A small slide in a chair's head support sets the height of a measuring guide. It runs on two upright rods and is moved by a screw between them. This part ties the rods' upper ends together and steadies the screw.

- Rods: steel, 8 mm (m6), 44 mm apart, pressed in.
- Screw: midway between the rods and in line with them; its upper journal is 4.96 mm and turns by hand in this part, on the way to a dial.
- The rods end 15 mm above the slide's highest position.
- The housing leaves 33 mm to each side of the screw and 14 mm behind it.
- Hand forces only, about 50 N.
- 200 a year.

What matters here is spacing: if the three holes don't match those at the rods' lower ends, the slide binds. So the part is milled from 6061-T6 bar, with all holes made in one setting.

The rod holes are 7.98 mm. The m6 pins measure 8.006 to 8.015, so they sit 0.026 to 0.035 tight: a firm press that takes about 4 kN a rod, so an arbor press, and needs no screws. The journal hole is 5 mm, which leaves 0.04 for an easy turn. A hand-turned dial doesn't call for a bearing.

A thickness of 10 mm gives the rods a grip longer than their diameter, and leaves 5 mm of rod standing above. The block is 60 × 16 mm, so there are 4 mm of metal round each rod hole on the outside, and it clears the housing by 3 mm at the sides and 6 behind. The 2 mm corners are all the shaping it needs.

The part in build123d (millimetres):

```python
"""Rod bridge."""

import math
from build123d import *

DOWEL_PRESS = 0.02  # a dowel's seat is reamed so much under
CHASSIS_NECK = 30
GUIDE_ROD_X = (-22, 22)
GUIDE_ROD = 8
JOURNAL = 5
BRIDGE = 10
Z = Vector(0, 0, 1)


def belt(*wheels):
    """The outline of a belt laid anticlockwise round (x, y, radius): 0 is a corner, a negative radius a hollow."""
    wheels = [(Vector(w[0], w[1]), w[2] if len(w) > 2 else 0) for w in wheels]
    normals = []
    for (a, ra), (b, rb) in zip(wheels, wheels[1:] + wheels[:1]):
        normals.append(math.atan2((b - a).Y, (b - a).X) - math.acos((ra - rb) / (b - a).length))
    edges = []
    for k, (centre, r) in enumerate(wheels):
        on = lambda angle, c=centre, radius=r: c + Vector(math.cos(angle), math.sin(angle)) * radius
        if r:
            sweep_angle = (normals[k] - normals[k - 1]) % math.tau - math.tau * (r < 0)
            edges.append(Edge.make_three_point_arc(on(normals[k - 1]), on(normals[k - 1] + sweep_angle / 2), on(normals[k])))
        edges.append(Edge.make_line(on(normals[k]), on(normals[k], *wheels[(k + 1) % len(wheels)])))
    return Face(Wire(edges))


def panel(x, y, r=2):
    x, y = [v if isinstance(v, tuple) else (-v, v) for v in (x, y)]
    return belt((x[0] + r, y[0] + r, r), (x[1] - r, y[0] + r, r), (x[1] - r, y[1] - r, r), (x[0] + r, y[1] - r, r))


ROD_SEAT = GUIDE_ROD - DOWEL_PRESS
outline = panel(CHASSIS_NECK, 8)
thickness = BRIDGE
holes = [(x, 0, ROD_SEAT) for x in GUIDE_ROD_X] + [(0, 0, JOURNAL)]

with BuildPart() as flat:
    with BuildSketch():
        add(outline)
        for x, y, d in holes:
            with Locations((x, y)):
                Circle(d / 2, mode=Mode.SUBTRACT)
    extrude(amount=thickness, dir=Z)

result = flat.part
```
